- Carries a prosthetic thumb's powered joint and swings with it about a second axis.
- Datum: the thumb's flexion axis, along y; x away from the hand, z toward the fingertips.
- Swing axis: along z at x = -18. Below, a 16 mm friction washer bears at z = -31.5 under 300 N, with a 5 mm shoulder screw, M4. Above, a 3 mm pin from a lug at z = 15.
- A 2.5 mm stop pin stands 9.5 mm from the swing axis, toward the thumb.
- A fixed 4 mm gear sector sits on a 3 mm spindle at the origin and a 2.5 mm pin at (-4.2, 1.5).
- The thumb's gear frame swings from 32 to 98 degrees, measured from x toward z, and must stop on metal at both ends. Its cage is 10.8 mm wide, with its stop face 6.3 mm from the flexion axis; its fork gap is 8.8, with its floor 3.5 mm from that axis on the other side.
- Two 0.6 mm leads pass on one side, away from the gears. A silicone sleeve, 1.5 mm square as fitted and 2.5 mm long, is glued in and holds them.
- A cover takes two M2 screws from behind.
- Load: 17.6 N, 65 mm from the flexion axis.
- 250 a year.

One piece has to hold two crossed axes true and stop the thumb at both ends, so I mill it from 7075-T6.

It is a bracket 15 mm wide: a foot 8.3 mm thick on the washer, a spine 4.8 mm thick behind the gears, and a lug on top for the 3 mm pin. The lug ends 46 mm above the washer. The nose narrows to 8.6 mm to enter the thumb's fork, and its front face stops the closed thumb. The sloping roof of the gear pocket stops the open one.

A 4.06 mm slot takes the sector. On one side a 1.8 mm wall covers the gears, and a bay for the leads is cut 1 mm into its outside.

The spine is weakest at a cover screw. With the full load 89 mm away, 17.6 × 89 = 1.57 Nm gives about 40 MPa. A cross-tapped M3 hole lets a set screw lock the pivot screw.

The part in CadQuery (millimetres):

```python
"""Thumb carrier."""

import math
import cadquery as cq

THUMB_LEAN = 32
THUMB_TRAVEL = 66
THUMB_OFFSET = 18
SHAFT_D = 3
PRESS = 0.02
RUN = 0.03
CLOSE = 0.01
WHEEL_PIN = (-4.2, 1.5)
DOWEL_D = 2.5
CAGE_Z = (-8.6, 6.3)
NOSE_GAP_Z = -3.5
SLEEVE_W = 1.5
LEAD_BAY_DEPTH = 1
THUMB_BOW = ((-13, 4.5), 90, 22.4)
THUMB_BAY = [(-5, -2.6), (-9.5, -1.5, 4), (-13, 6.3, 1.05), (-15.5, 0, 4), (-15.5, -7.8, 5), (-5, -7.8)]
KNUCKLE_W = 15
KNUCKLE_TOP = 7.5
KNUCKLE_BACK = -22
NOSE_R, NOSE_W, NOSE_ROOT, NOSE_TAPER, SLOPE_X = 2.8, 8.6, -3.4, -7.5, -6
POCKET_X = (-17.2, -6.4)
POCKET_W = 11.4
STOP_FACE = (3.4, 1.5)  # where the floor of the gear frame's fork meets the nose, along the thumb
SLOT_W, SLOT_END = 4.06, -10.5
CARRIER_BOTTOM, CARRIER_FOOT_TOP, CARRIER_TOE, CARRIER_TOP, CARRIER_LUG_W, SPINE_CHAMFER = -31.5, -23.2, -5, 14.8, 7, 2.5
CARRIER_HEEL_R, CARRIER_WALL_BOTTOM, COVER_SCREWS_Z = 11, -9, (-14, -3)
PIVOT_D = 5
STOP_R = 9.5
PIVOT_SEAT_DEPTH = 5.4
PIVOT_LOCK_Z = -28.7
X, Y, Z = cq.Vector(1, 0, 0), cq.Vector(0, 1, 0), cq.Vector(0, 0, 1)
PITCH = {1.6: 0.35, 2: 0.4, 2.5: 0.45, 3: 0.5, 4: 0.7}
SIDES = (-1, 1)


def polar(r, angle, centre=(0, 0)):
    return centre[0] + r * math.cos(math.radians(angle)), centre[1] + r * math.sin(math.radians(angle))


def swung(point, lean):
    """A digit's (x, z) as its knuckle sees it at that lean."""
    return polar(point[1], lean + 90, polar(point[0], lean))


def hole(at, along, d, depth, **more):
    """A hole by its mouth. more: ream=True, thread=its depth, countersink=its diameter."""
    return {"at": cq.Vector(*at), "along": along, "d": d, "depth": depth, **more}


def across(place, d, width=18, **more):
    """A hole right through, along y, at place (x, z)."""
    return hole((place[0], width / 2, place[1]), Y * -1, d, width, **more)


KNUCKLE_HOLES = [across((0, 0), SHAFT_D + CLOSE, ream=True), across(WHEEL_PIN, DOWEL_D + CLOSE, ream=True)]  # the pins slip through these and are tight in the gear sector
CARRIER_HOLES = [hole((-THUMB_OFFSET, 0, CARRIER_BOTTOM), Z, PIVOT_D, PIVOT_SEAT_DEPTH, ream=True, countersink=5.6), hole((-THUMB_OFFSET, 0, CARRIER_BOTTOM + PIVOT_SEAT_DEPTH), Z, 4, 7.6, thread=6.4),
                 hole((-THUMB_OFFSET, -KNUCKLE_W / 2, PIVOT_LOCK_Z), Y, 3, 7.5, thread=6.5), hole((-THUMB_OFFSET, 0, CARRIER_TOP), Z * -1, SHAFT_D + RUN, 7, ream=True, countersink=3.6),
                 hole((STOP_R - THUMB_OFFSET, 0, CARRIER_BOTTOM), Z, DOWEL_D - PRESS, 10, ream=True, countersink=3.1), *[hole((KNUCKLE_BACK, 0, z), X, 2, 7, thread=6) for z in COVER_SCREWS_Z]]


def drill(part, holes):
    """Cuts the holes in the part."""
    for h in holes:
        at, along = h["at"], h["along"]
        r = (h["d"] - (PITCH[h["d"]] if "thread" in h else 0)) / 2
        part = part.cut(cq.Solid.makeCylinder(r, h["depth"], at, along))
        if "thread" in h:
            part = part.cut(cq.Solid.makeCylinder(h["d"] / 2, h["thread"], at, along))
        if "countersink" in h:
            part = part.cut(cq.Solid.makeCone(h["countersink"] / 2, 0, h["countersink"] / 2, at, along))
        part = part.cut(cq.Solid.makeCone(r, 0, 0.6 * r, at + along * h["depth"], along))
    return part


def outline(points):
    """A polygon as a sketch; a point's third number rounds its corner."""
    shape = cq.Sketch().polygon([p[:2] for p in (*points, points[0])])
    for p in points:
        if len(p) > 2:
            shape = shape.vertices(cq.selectors.NearestToPointSelector((p[0], p[1], 0))).fillet(p[2]).reset()
    return shape


def tangent(point, r, side):
    """The angle at which a line from the point touches a circle about the origin."""
    return math.degrees(math.atan2(point[1], point[0]) + side * math.acos(r / math.hypot(*point)))


def knuckle_nose(closed, skirt):
    """The nose's side outline, from the slope round to the skirt. Its front face stops the thumb at the lean closed."""
    face = [swung((x, NOSE_GAP_Z), closed) for x in STOP_FACE]
    a, b = tangent(face[1], NOSE_R, -1), tangent(skirt, NOSE_R, 1)
    tip = polar(NOSE_R / math.cos(math.radians((a - b) / 2)), (a + b) / 2)
    return [(SLOPE_X, KNUCKLE_TOP), *face, (*tip, NOSE_R), skirt]


def cut_knuckle_seat(part):
    """Tapers the nose and cuts the sector's slot and the holes for its two pins."""
    for s in SIDES:
        taper = outline([(NOSE_TAPER, s * KNUCKLE_W / 2), (NOSE_ROOT, s * NOSE_W / 2, 1.6), (5, s * NOSE_W / 2), (5, s * KNUCKLE_W / 2)])
        part = part.cut(cq.Workplane("XY", origin=(0, 0, -5)).placeSketch(taper).extrude(15))
    slot = (
        cq.Workplane("XY", origin=((SLOT_END + 8) / 2, 0, -5))
        .rect(8 - SLOT_END, SLOT_W)
        .extrude(15)
        .edges("|Z")
        .fillet(1.6)
    )
    return drill(part.cut(slot), KNUCKLE_HOLES)


def sleeve_channel(bow):
    """The two ends of the channel that takes a sleeve and leads out of a bay, as x, z."""
    start, heading, _ = bow
    return [polar(along, heading, start) for along in (-2, 7)]


def cut_lead_bay(part, bay, bow):
    face = cq.Workplane("XZ", origin=(0, KNUCKLE_W / 2, 0))
    recess = face.placeSketch(outline(bay)).extrude(LEAD_BAY_DEPTH)
    start, end = sleeve_channel(bow)
    channel = (
        face.center((start[0] + end[0]) / 2, (start[1] + end[1]) / 2)
        .slot2D(math.dist(start, end) + SLEEVE_W, SLEEVE_W, bow[1])
        .extrude(SLEEVE_W)
    )
    return part.cut(recess).cut(channel)


lean = math.radians(THUMB_LEAN)
roof = [(x, CAGE_Z[1] / math.cos(lean) + x * math.tan(lean), 1.6) for x in POCKET_X[::-1]]  # stops the worm cage of the open thumb
side = outline([(KNUCKLE_BACK, KNUCKLE_TOP), *knuckle_nose(THUMB_LEAN + THUMB_TRAVEL, (POCKET_X[1], -1.2)), *roof, (POCKET_X[0], CARRIER_FOOT_TOP, CARRIER_HEEL_R),
                (CARRIER_TOE, CARRIER_FOOT_TOP, 1), (CARRIER_TOE, CARRIER_BOTTOM), (KNUCKLE_BACK, CARRIER_BOTTOM)])
carrier = (
    cq.Workplane("XZ", origin=(0, KNUCKLE_W / 2, 0))
    .placeSketch(side)
    .extrude(KNUCKLE_W)
    .edges("|Z and <X")
    .chamfer(SPINE_CHAMFER)
)

lug = (
    cq.Workplane("XY", origin=(-THUMB_OFFSET, 0, KNUCKLE_TOP))
    .rect(CARRIER_LUG_W, CARRIER_LUG_W)
    .extrude(CARRIER_TOP - KNUCKLE_TOP)
    .edges("|Z")
    .fillet(2)
)
carrier = carrier.union(lug)

# the wall between worm cage and leads
wall = outline([(-THUMB_OFFSET, 4), (-THUMB_OFFSET, CARRIER_WALL_BOTTOM - 2), (POCKET_X[0], CARRIER_WALL_BOTTOM - 2), (POCKET_X[0], CARRIER_WALL_BOTTOM, 1.6), (POCKET_X[1], CARRIER_WALL_BOTTOM, 1), (POCKET_X[1], 4)])
carrier = carrier.union(
    cq.Workplane("XZ", origin=(0, KNUCKLE_W / 2, 0)).placeSketch(wall).extrude((KNUCKLE_W - POCKET_W) / 2)
)

carrier = cut_knuckle_seat(carrier)
carrier = cut_lead_bay(carrier, THUMB_BAY, THUMB_BOW)
carrier = drill(carrier, CARRIER_HOLES)

result = carrier
```
